This is the front shell of a robot's screen head. It frames the display and covers a camera above it. Datum: the middle of the display's lit area, on its glass.

- Lit area 331 x 186 mm; display body 346 x 206 mm. A foam strip, 1.5 mm thick when free, goes between glass and shell and should be squeezed by about a third.
- The mounting plate is 19 mm behind the glass, with clearance holes for M4 at x ±182, y ±85.
- The camera's front is 1 mm behind the glass, and a clear window of 1.5 mm goes before it. Three lenses at y +126, 26 mm apart, need 14 mm openings. Two sensors at (15.5, +120) and (-15.5, +132) need 6 mm. Its body ends at y +136, and its microphones hear through an opening just above, at y +141.
- A rear shell meets it 18.5 mm behind the glass.
- Fingers press the screen, not this part.
- White. 150 a year, without hardened moulds.

The shell is a shallow tray, 396 mm wide and 22 deep, with a raised part on top for the camera. I form it from 3 mm ABS in a hollow tool, so the visible face takes the tool's shape. The tray has about 1.2 times the surface of the flat sheet over it, so the wall comes out at about 2.5 mm. The sides narrow by 7 mm each toward the face, which releases it. The openings are routed afterwards: the 331 x 186 mm window, three lens holes, two sensor holes and a 46 x 2.5 mm slit for the microphones.

The inside of the face lies 1 mm ahead of the glass, which squeezes the 1.5 mm foam to 1 mm. That puts the mounting plate 20 mm behind the face.

A formed sheet can't have bosses, so they are bonded in. Four seats, 14 mm across and 0.5 mm deep, are cut into the inside at the plate's hole positions. They place the bosses and leave 2 mm of wall, so no screw shows in front.

The part in FreeCAD (millimetres):

```python
"""Head bezel. y points up, and z forward from the rim; the brief's datum lies at (0, 166, 18.5)."""

import math
import FreeCAD as App
import Part
from FreeCAD import Vector

THIN_WALL = 2.5
BOSS_SEAT_D = 14
BOSS_SEAT = 0.5
SIDES = (-1, 1)
BEZEL_DEPTH = 22
HEAD_ROWS = [(0, 30, 0, 49), (60, 30, 60, 49), (115, 30, 115, 49), (150, 30, 152, 49), (172, 31, 173, 49), (190, 40, 186, 51), (198, 58, 191, 62), (198, 80, 191, 82),
             (198, 120, 191, 120), (198, 170, 191, 170), (198, 220, 191, 220), (198, 255, 191, 252), (198, 276, 191, 271), (194, 291, 188, 283), (180, 295, 176, 286),
             (158, 295, 156, 286), (122, 295, 120, 286), (90, 295, 88, 286), (71, 295, 67, 286), (59, 296, 54, 288), (49, 306, 45, 299), (39, 318, 35, 311),
             (28, 319, 25, 312), (14, 319, 13, 312), (0, 319, 0, 312)]
BEZEL_SWEEP = [(1, 0), (0.88, 0.24), (0.72, 0.5), (0.52, 0.74), (0.27, 0.93), (0, 1)]
SCREEN, SCREEN_U = (331, 186), 166  # lit area of a 15.0 inch 16:9 panel
POD_U, POD_LENS, POD_LENS_X, POD_EYE, POD_EYE_AT, POD_SLIT, POD_SLIT_U = 292, 14, 26, 6, (-15.5, 6), (46, 2.5), 307
BEZEL_BOSSES = (364, 170)


def grid(pitch, centre=(0, 0)):
    """The four corners of a hole pattern."""
    return [(centre[0] + i * pitch[0] / 2, centre[1] + j * pitch[1] / 2) for i in SIDES for j in SIDES]


def holes(points, diameter, bottom, height):
    """Upright cylinders to cut at points, from a bottom level."""
    return [Part.makeCylinder(diameter / 2, height, Vector(x, y, bottom)) for x, y in points]


def blend(guides, u, v):
    """A point of the fair surface that closed guide outlines span: u runs round them, v from the first (0) to the last (1)."""
    weights = lambda t: [(1 - t) ** 3 / 6, (3 * t**3 - 6 * t**2 + 4) / 6, (-3 * t**3 + 3 * t**2 + 3 * t + 1) / 6, t**3 / 6]
    i, spans = math.floor(u), len(guides) - 1
    k = min(max(math.floor(v * spans), 0), spans - 1)
    across = lambda g: [sum(w * g[(i + j - 1) % len(g)][c] for j, w in enumerate(weights(u - i))) for c in range(3)]
    rows = [across(guides[min(max(k + j - 1, 0), spans)]) for j in range(4)]
    if k == 0:
        rows[0] = [2 * a - b for a, b in zip(rows[1], rows[2])]
    if k == spans - 1:
        rows[3] = [2 * a - b for a, b in zip(rows[2], rows[1])]
    return Vector(*[sum(w * row[c] for w, row in zip(weights(v * spans - k), rows)) for c in range(3)])


def slopes(guides, u, v, step=0.002):
    """How that point moves with u and with v."""
    return [(blend(guides, u + du, v + dv) - blend(guides, u - du, v - dv)) * (0.5 / step) for du, dv in ((step, 0), (0, step))]


def skin(guides, inset=0, sections=21):
    """The solid within that surface, lofted along z. inset makes it smaller all round."""

    def under(u, v):
        across, along = slopes(guides, u, v)
        return blend(guides, u, v) - across.cross(along).normalize() * inset

    def reaches(u, v, height):
        for _ in range(5):
            miss = height - under(u, v).z
            if abs(miss) > 0.02:
                v += miss / slopes(guides, u, v)[1].z
        return v

    rim, face, count, ribs = guides[0][0][2], guides[-1][0][2] - inset, 2 * len(guides[0]), []
    for u in (j / 2 for j in range(count)):
        first, last = reaches(u, 0, rim), reaches(u, 1, face)
        rib = [under(u, first + (last - first) * k / sections) for k in range(sections + 1)]
        rib[0].z, rib[-1].z = rim, face
        ribs.append(rib)

    wires = []
    for points in zip(*ribs):
        curve = Part.BSplineCurve()
        curve.interpolate(Points=list(points), PeriodicFlag=True, Parameters=[float(k) for k in range(count + 1)])
        wires.append(Part.Wire(curve.toShape()))
    return Part.makeLoft(wires, True, False, False, 8)


def both_sides(half):
    """A closed guide outline from its right half."""
    return tuple(half + [(-x, y, z) for x, y, z in half[-2:0:-1]])


def head_guides(sweep, depth):
    """Outlines of a head shell from the seam to its flat face."""
    return tuple(both_sides([(fx + (x - fx) * share, fu + (u - fu) * share, deep * depth) for x, u, fx, fu in HEAD_ROWS]) for share, deep in sweep)


BEZEL_GUIDES = head_guides(BEZEL_SWEEP, BEZEL_DEPTH)
POD_LENSES = [(k * POD_LENS_X, POD_U) for k in (-1, 0, 1)]
POD_EYES = [(side * POD_EYE_AT[0], POD_U + side * POD_EYE_AT[1]) for side in SIDES]
BOSS_POINTS = grid(BEZEL_BOSSES, (0, SCREEN_U))
CUT_BOTTOM = BEZEL_DEPTH - THIN_WALL - 1
CUT_HEIGHT = 2 * (THIN_WALL + 1)


def screen_window():
    width, height = SCREEN
    box = Part.makeBox(width, height, CUT_HEIGHT, Vector(-width / 2, SCREEN_U - height / 2, CUT_BOTTOM))
    corners = [e for e in box.Edges if e.BoundBox.ZLength > CUT_HEIGHT / 2]
    return box.makeFillet(2, corners)


def pod_slit():
    radius = POD_SLIT[1] / 2
    x = POD_SLIT[0] / 2 - radius
    low, high = POD_SLIT_U - radius, POD_SLIT_U + radius
    at = lambda px, py: Vector(px, py, CUT_BOTTOM)
    outline = Part.Wire([
        Part.LineSegment(at(-x, low), at(x, low)).toShape(),
        Part.Arc(at(x, low), at(x + radius, POD_SLIT_U), at(x, high)).toShape(),
        Part.LineSegment(at(x, high), at(-x, high)).toShape(),
        Part.Arc(at(-x, high), at(-x - radius, POD_SLIT_U), at(-x, low)).toShape(),
    ])
    return Part.Face(outline).extrude(Vector(0, 0, CUT_HEIGHT))


bezel = skin(BEZEL_GUIDES).cut(skin(BEZEL_GUIDES, THIN_WALL))
for opening in (screen_window(), pod_slit()):
    bezel = bezel.cut(opening)
for hole in holes(POD_LENSES, POD_LENS, CUT_BOTTOM, CUT_HEIGHT) + holes(POD_EYES, POD_EYE, CUT_BOTTOM, CUT_HEIGHT):
    bezel = bezel.cut(hole)
for seat in holes(BOSS_POINTS, BOSS_SEAT_D, BEZEL_DEPTH - THIN_WALL - 1, 1 + BOSS_SEAT):
    bezel = bezel.cut(seat)

result = bezel
Part.show(result)
```
